Body of a router's motor spindle, bolted to the machine slide. Datum: axis at the nose-end face, Z up, Y toward the slide.

- Slide at Y 78: six M8 at X ±62, Z 37, 93, 149; 14 mm key along X 0.
- Flange below: 119.98 spigot, eight M6 on a 137 circle, 30° and 60° from X in each quadrant. Its hood screws, on 172, need access from above.
- Carrier at Z 231: four M6 at X ±57, Y −57 and 67. Water in (35, −57.5), water out (52.5, −42), seal air (−52.5, −42) through to the flange; 7 x 1.5 O-rings.
- Water jacket inside, 119.97: inlet Z 42, outlet Z 194, paired O-rings around Z 23 and 212, where leaks must show.
- Bracket pins, 6 mm, in front at Z 136 and 183.

Room: 155 x 165. Cutter load: 800 N sideways, 205 below datum. 400 yearly.

The section is constant and the long drillings run lengthwise, so I saw it from a 6061-T6 extrusion, bore it, mill it, gun-drill it and anodise it. At 140 x 148 mm it leaves 10 mm of wall beside the 120 mm bore, before pockets and holes are cut.

The slide screws can't pass the bore, so their heads sit in six side pockets 15 mm deep, with 18 mm of metal under each head. A ramp toward the front lets screw and key in.

Water and air use straight 6 mm drillings 67 mm from the axis. At Z 42 and 194, cutter scallops reach out 68 mm and join the water drillings to the jacket. Reliefs 1 mm deep around these openings and the 3 mm weep holes let the O-rings slide past uncut.

The lowest 21 mm is turned to 157 mm, which clears the hood screws on their 172 mm circle.

CAD program (CadQuery, mm):

```python
"""Housing."""

import cadquery as cq
from math import atan2, cos, degrees, radians, sin


def polar(radius, *angles):
    return [(radius * cos(radians(a)), radius * sin(radians(a))) for a in angles]


HALF = 70
BACK = 78
CORNER = 9.5
OUTLINE = [(CORNER - HALF, -HALF), (HALF - CORNER, -HALF), (HALF, CORNER - HALF), (HALF, BACK), (-HALF, BACK), (-HALF, CORNER - HALF)]
HOUSING_H = 231
WATER_IN = (35, -57.5)
WATER_OUT = (52.5, -42)
SEAL_AIR = (-52.5, -42)
LINES = [WATER_IN, WATER_OUT, SEAL_AIR]
LINE_D, SEAT_D, SEAT_DEPTH = 6, 10, 1.15  # drillings and their O-ring seats
BLOCK_SCREWS = [(-57, -57), (57, -57), (57, 67), (-57, 67)]
MOTOR_BORE = 120
FLANGE_SCREWS = polar(68.5, 30, 60, 120, 150, 210, 240, 300, 330)
NECK_D, NECK_H = 157, 21
MOUNT_Z, MOUNT_X = (37, 93, 149), 62  # six M8 screws lie in the side pockets and hold it on the slide
POCKET_W, POCKET_DEPTH, POCKET_R, POCKET_TIP, POCKET_SEAT = 20, 15, 3, 5, 60
POCKET_RAMP = (POCKET_TIP + POCKET_W / 2, POCKET_SEAT - POCKET_W / 2 - 1)
RED_PLUGS = [(0, 136), (0, 183)]
KEYWAY_Z, KEYWAY_W, KEYWAY_L, KEYWAY_R, KEYWAY_DEPTH = 125, 14, 160, 5, 4  # for a DIN 6885 key 14 wide
SCALLOP_D, SCALLOP_W, SCALLOP_R = 40, 8, 48  # join the water drillings to the jacket
SCALLOPS = [(*polar(SCALLOP_R, degrees(atan2(y, x)))[0], z) for (x, y), z in ((WATER_IN, 42), (WATER_OUT, 194))]
WEEPS = [(0, 23), (0, 212)]  # drain the leak grooves between the jacket's paired O-rings
RELIEFS = [(MOTOR_BORE / 2 + deep, z + along) for z, half in sorted([(z, 5) for *_, z in SCALLOPS] + [(z, 2) for _, z in WEEPS])
           for deep, along in ((0, -half - 2), (1, -half), (1, half), (0, half + 2))]  # the O-rings slide past the holes uncut
HOUSING_BORE = [(MOTOR_BORE / 2 + 1, 0), (MOTOR_BORE / 2, 1), *RELIEFS,
                (MOTOR_BORE / 2, HOUSING_H - 1), (MOTOR_BORE / 2 + 1, HOUSING_H)]
# name, face, level, places, diameter, depth, thread pitch (0 for a plain hole)
HOUSING_HOLES = [("flange screws", "-Z", 0, FLANGE_SCREWS, 6, 17, 1),
                 ("block screws", "+Z", HOUSING_H, BLOCK_SCREWS, 6, 17, 1),
                 ("water out", "+Z", HOUSING_H, [WATER_OUT], LINE_D, 44, 0),
                 ("O-ring seats", "+Z", HOUSING_H, LINES, SEAT_D, SEAT_DEPTH, 0),
                 ("mounting screws", "+Y", BACK, [(x, z) for x in (-MOUNT_X, MOUNT_X) for z in MOUNT_Z], 9, BACK - POCKET_SEAT, 0),
                 ("weep holes", "-X", -HALF, WEEPS, 3, HALF - MOTOR_BORE / 2, 0),
                 ("bracket pins", "-Y", -HALF, RED_PLUGS, 6, 6, 0)]
HOUSING_DEEP_HOLES = [("water in", "+Z", HOUSING_H, [WATER_IN], LINE_D, 196, 0),
                      ("seal air", "+Z", HOUSING_H, [SEAL_AIR], LINE_D, HOUSING_H, 0)]
# sketch plane of each face, and which way along its normal leads into the metal
FACES = {"+Z": ("XY", -1), "-Z": ("XY", 1), "-X": ("YZ", 1), "+Y": ("XZ", 1), "-Y": ("XZ", -1)}


def pilot(d, depth, pitch):
    """Diameter and depth of the drill that goes before a tap."""
    return d - pitch, depth + 3 * pitch


def drill(body, rows):
    for _, face, level, places, d, depth, pitch in rows:
        plane, inward = FACES[face]
        origin = tuple(level if axis == face[1] else 0 for axis in "XYZ")
        sizes = [(d, depth)]
        if pitch:
            sizes.append(pilot(d, depth, pitch))
        for size, length in sizes:
            holes = cq.Workplane(plane, origin=origin).pushPoints(places).circle(size / 2).extrude(inward * length)
            body = body.cut(holes)
    return body


def screw_pocket():
    """A seat for a screw head, with a ramp that lets screw and key in from the front."""
    floor, (shallow, deep) = HALF - POCKET_DEPTH, POCKET_RAMP
    profile = (
        cq.Workplane("YZ", origin=(floor, 0, 0))
        .moveTo(deep + POCKET_SEAT, -POCKET_W / 2)
        .lineTo(deep, -POCKET_W / 2)
        .threePointArc((deep - POCKET_W / 2, 0), (deep, POCKET_W / 2))
        .lineTo(deep + POCKET_SEAT, POCKET_W / 2)
        .close()
    )
    ramp = cq.Solid.extrudeLinear(profile.val(), [], cq.Vector(POCKET_DEPTH, shallow - deep, 0))
    room = (
        cq.Workplane("YZ", origin=(floor, 0, 0))
        .rect(2 * POCKET_SEAT, POCKET_W)
        .extrude(POCKET_DEPTH)
        .edges("|X")
        .fillet(POCKET_R)
    )
    return cq.Workplane(obj=ramp).intersect(room)


neck = cq.Workplane("XY").circle(NECK_D).circle(NECK_D / 2).extrude(NECK_H)
bore = (
    cq.Workplane("XZ")
    .polyline([(0, 0), *HOUSING_BORE, (0, HOUSING_H)])
    .close()
    .revolve(360, (0, 0, 0), (0, 1, 0))
)
housing = cq.Workplane("XY").polyline(OUTLINE).close().extrude(HOUSING_H).cut(neck).cut(bore)

pocket = screw_pocket()
for z in MOUNT_Z:
    housing = housing.cut(pocket.translate((0, 0, z))).cut(pocket.mirror("YZ").translate((0, 0, z)))

keyway = (
    cq.Workplane("XZ", origin=(0, BACK, KEYWAY_Z))
    .rect(KEYWAY_W, KEYWAY_L)
    .extrude(KEYWAY_DEPTH)
    .edges("|Y")
    .fillet(KEYWAY_R)
)
scallops = cq.Workplane("XY").pushPoints(SCALLOPS).cylinder(SCALLOP_W, SCALLOP_D / 2)
housing = housing.cut(keyway).cut(scallops)
housing = drill(housing, HOUSING_HOLES + HOUSING_DEEP_HOLES)

result = housing
```
